- Protects the sensor column on top of an upright servo motor from falling dust, drips and knocks.
- Datum: the motor's flat end face, 90 mm across.
- Column: 68 mm across, 125.5 mm tall, concentric with the motor.
- A central M6 thread, 12 mm deep, opens in the column's top.
- The cover must come off with one common tool.
- It carries nothing but a casual push by hand.
- Hall temperature 5 to 50 °C; it is in plain view.
- Needed: 400 a year.

This is a deep round cup, 81 mm across and 126 mm high. Drawing it in a press would take several dies, which 400 a year do not repay. Turning it from bar would waste nearly all the metal. Spinning needs one mandrel, and 3003 aluminium takes the depth in three stages.

The sheet is 1.5 mm thick. The inside is 78 mm across, so a dent of a few millimetres still does not touch the 68 mm column. The closed end has a 3 mm inner radius, which the sheet can follow round the mandrel.

The cup rests on top of the column, held by one M6 screw through a 6.6 mm hole. Its open rim ends 1 mm above the motor's face, so it cannot jam there before the screw is tight. Paint finishes it.

The model, in CadQuery:

```python
"""Motor cap, drawn upside down: the outside of its closed end is on z = 0, its open rim at z = 126, and the motor's end face would be at z = 127."""

import cadquery as cq

CLEAR = {3: 3.4, 4: 4.5, 5: 5.5, 6: 6.6, 8: 9, 10: 11, 12: 13.5, 16: 18}
CAP_DIAMETER, CAP_HEIGHT, CAP_THICK, CAP_CORNER = 81, 126, 1.52, 3

cap = (
    cq.Workplane("XY")
    .circle(CAP_DIAMETER / 2)
    .extrude(CAP_HEIGHT)
    .faces("<Z")
    .edges()
    .fillet(CAP_CORNER + CAP_THICK)
    .faces(">Z")
    .shell(-CAP_THICK)
    .faces("<Z")
    .workplane(origin=(0, 0, 0))
    .hole(CLEAR[6])
)

result = cap
```
